Above a fan, four bare live coils heat the air. This part screens them and holds two overheating sensors close to them. 4,000 a year.

Origin: fan axis, underside of the shelf; y runs to the rear.

- Fixing: two upright tabs, outer faces at x ±36.5, with M3 nuts at y 0, 10 up.
- Coils run along y at x ±8 and ±24, 20 up. Their insulating end plates reach 27.5 up; live joints behind them reach y ±33, and at the rear two live lead tabs, in insulated receptacles, reach y 41.
- Two 1.5 mm supports at y ±10 have arms passing outwards, up to 13 high. They need holding down.
- Sensors: 17 mm caps that must see the outer coils, each with two 3 mm rivets 24 apart. They must follow the coils' heat quickly.
- Housing slots lie above, as far back as y 21, and in front at y -44, from 17 up. A 2.5 mm wire coming straight through them must not reach live metal.
- About 17 m³/h of air rises through; earthed.

The sensors decide the material. Stainless steel 430 conducts heat poorly, and at 0.6 mm it is thin, so little heat drains away from them. The hood is punched, folded with three walls down and deburred. It stays bare, so its screws earth it.

The roof lies on the end plates at 27.5 mm. Its 360 square holes of 2 mm stop a 2.5 mm wire and pass the air. At 2.8 mm pitch the webs are 0.8 mm, just over the thickness. The front wall, at y -37.5, has no holes, because slots face it directly. The back is open for the leads, so a loose scrap that rolls over that edge is not stopped. The lead tabs stand out 7 mm past the roof, which ends at y 34, but the slots above end at y 21, so a wire pushed straight down misses them. Slanted back at about 45°, it clears the roof's edge and meets the receptacles; there only their insulation keeps it off live metal.

Two 14 mm windows at x ±20, y 22 show the caps the outer coils at 24, with rivet holes beside them. The side walls end 5.1 mm up. Slits 1.8 mm wide run from there to 13.3 mm, slip over the supports' arms and hold them down with 0.3 mm play.

CAD program (CadQuery, mm):

```python
"""Hood."""

import math

import cadquery as cq

T, BEND_R = 1.5, 1.5  # the shelf's sheet and inside radius, which place its tabs; the hood's own sheet is HOOD_T
COVER_HOLE = 3.8
FAN_BORE = 76
SHELF_SCREW_Z = 10
HOOD_TAB_ROOT = FAN_BORE / 2
MICA_TOP = 27.5
MICA_T = 1.5
SUPPORT_Y = 10
SUPPORT_WAIST = 13
MICA_PLAY = 0.3
RIVET_HOLE = 3.2
HOOD_T, HOOD_RELIEF = 0.6, 0.5
HOOD_FOLD = 2 * HOOD_T
HOOD_W, HOOD_H, HOOD_TOP = 2 * (HOOD_TAB_ROOT - BEND_R + HOOD_T), 23, MICA_TOP + HOOD_T
HOOD_FRONT, HOOD_REAR = -37.5, 34
SLIT_TOP = SUPPORT_WAIST + MICA_PLAY  # slits in its sides hold the coil supports upright and down
MESH_Y, MESH_HOLE, MESH_PITCH, MESH_COUNT = -9, 2, 2.8, (24, 15)
CUTOUT_X, CUTOUT_Y, CUTOUT_WINDOW = 20, 22, 14
CUTOUT_PITCH = 24


def flange(root, toward, up, length, height, t=T, r=BEND_R):
    """A square bend with its leg. It starts at root, on the sheet's outer face."""
    plane = cq.Plane(root, xDir=toward, normal=cq.Vector(toward).cross(cq.Vector(up)))
    outer, c = r + t, math.sqrt(0.5)
    return (
        cq.Workplane(plane)
        .moveTo(0, 0)
        .threePointArc((outer * c, outer - outer * c), (outer, outer))
        .lineTo(outer, height)
        .lineTo(r, height)
        .lineTo(r, outer)
        .threePointArc((r * c, outer - r * c), (0, t))
        .close()
        .extrude(length / 2, both=True)
    )


# Holds cut-out and fuse in the heat that rises from the coils, and screens these from the slots
flat_w, flat_front = HOOD_W - 2 * HOOD_FOLD, HOOD_FRONT + HOOD_FOLD
front_l, side_l = flat_w - 2 * HOOD_RELIEF, HOOD_REAR - flat_front - HOOD_RELIEF
side_y = HOOD_REAR - side_l / 2

left, right = (
    flange((s * flat_w / 2, side_y, HOOD_TOP), (s, 0, 0), (0, 0, -1), side_l, HOOD_H, HOOD_T, HOOD_T)
    for s in (-1, 1)
)
side_cuts = (
    cq.Workplane("YZ")
    .pushPoints([(0, SHELF_SCREW_Z)])
    .circle(COVER_HOLE / 2)
    .pushPoints([(y, SLIT_TOP / 2) for y in (-SUPPORT_Y, SUPPORT_Y)])
    .rect(MICA_T + MICA_PLAY, SLIT_TOP)
    .extrude(HOOD_W, both=True)
)
sides = left.union(right).cut(side_cuts)
front = flange((0, flat_front, HOOD_TOP), (0, -1, 0), (0, 0, -1), front_l, HOOD_H, HOOD_T, HOOD_T)

top = (
    cq.Workplane("XY", origin=(0, side_y, MICA_TOP))
    .rect(flat_w, side_l)
    .extrude(HOOD_T)
    .union(
        cq.Workplane("XY", origin=(0, flat_front + side_l / 2, MICA_TOP))
        .rect(front_l, side_l)
        .extrude(HOOD_T)
    )
)
cutouts = (
    cq.Workplane("XY", origin=(0, CUTOUT_Y, MICA_TOP))
    .pushPoints([(x, 0) for x in (-CUTOUT_X, CUTOUT_X)])
    .circle(CUTOUT_WINDOW / 2)
    .pushPoints([(x + dx, 0) for x in (-CUTOUT_X, CUTOUT_X) for dx in (-CUTOUT_PITCH / 2, CUTOUT_PITCH / 2)])
    .circle(RIVET_HOLE / 2)
    .extrude(HOOD_T)
)
mesh = (
    cq.Workplane("XY", origin=(0, MESH_Y, MICA_TOP))
    .rarray(MESH_PITCH, MESH_PITCH, *MESH_COUNT)
    .rect(MESH_HOLE, MESH_HOLE)
    .extrude(HOOD_T)
)

result = top.union(sides).union(front).cut(cutouts).cut(mesh)
```
